The motor and encoder lines from the control cabinet enter a press-tending robot at this plate. It closes a window in the rear wall of the connector box. From the window's centre: the opening is 100 wide and 54 high, with four M4 threads at ±56 and ±32. A rubber gasket lies between.

The plate carries two round sockets with 38 mm bodies and 43 mm square flanges, each held by four M3 screws at ±17.45 from its centre. It also carries an air port with an M10 thread and a hexagon 16.1 across corners, and an M5 earth point. Beside it, 71.5 from the centre at the same height, an M16 socket sits in the box wall. Its hexagon is 20.8 across corners and may stop at any angle. The wall is 169 wide and 85 high. Cables get tugged and trodden on. We build 400 a year.

The plate has to seal the window, hold two large sockets and take tugs on their cables. I laser cut it from 3 mm DC01 steel, which gives the M3 screws six turns of thread, so the two sockets need no nuts inside the box.

At 124 × 76 it overlaps the window by 12 mm at the sides and 11 above and below, enough for the gasket and the M4 screws. The sockets sit 30 mm either side of the centre. Their bodies then span 98 of the 100 mm opening, and their flanges leave a 17 mm gap. The air port goes into that gap above the middle, as its hexagon needs 16.1, and the earth point goes below.

The neighbouring socket's hexagon would overlap the plate's edge by about 1 mm in some positions. A round bite of 25 mm diameter clears it at any angle. The plate is painted, with the threads and the earth point masked.

The part in CadQuery (millimetres):

```python
"""Connector plate."""

import cadquery as cq


def corners(x, y):
    return [(x, y), (-x, y), (-x, -y), (x, -y)]


CLEAR = {4: 4.5, 5: 5.5}

PANEL_T = 3
PANEL = (62, 38)
PANEL_SCREWS = corners(56, 32)
SOCKET_AT, SOCKET_HOLES, SOCKET_D = [(-30, 0), (30, 0)], 17.45, 38.4
AIR_AT, AIR_HOLE, EARTH_AT = (0, 18), 10.2, (0, -18)
USER_SPOT = (71.5, 0)
USER_RELIEF = 25
PANEL_TAPS = [(x + u, y + v) for x, y in SOCKET_AT for u, v in corners(SOCKET_HOLES, SOCKET_HOLES)]

plate = (
    cq.Workplane("XY")
    .rect(2 * PANEL[0], 2 * PANEL[1])
    .extrude(PANEL_T)
    .edges("|Z")
    .fillet(5)
)
relief = cq.Workplane("XY").moveTo(*USER_SPOT).circle(USER_RELIEF / 2).extrude(PANEL_T)
plate = plate.cut(relief)

plate = (
    plate.faces(">Z")
    .workplane(origin=(0, 0, PANEL_T))
    .pushPoints(PANEL_SCREWS)
    .hole(CLEAR[4])
    .pushPoints(SOCKET_AT)
    .hole(SOCKET_D)
    .pushPoints([AIR_AT])
    .hole(AIR_HOLE)
    .pushPoints([EARTH_AT])
    .hole(CLEAR[5])
    .pushPoints(PANEL_TAPS)
    .hole(3)
)

result = plate
```
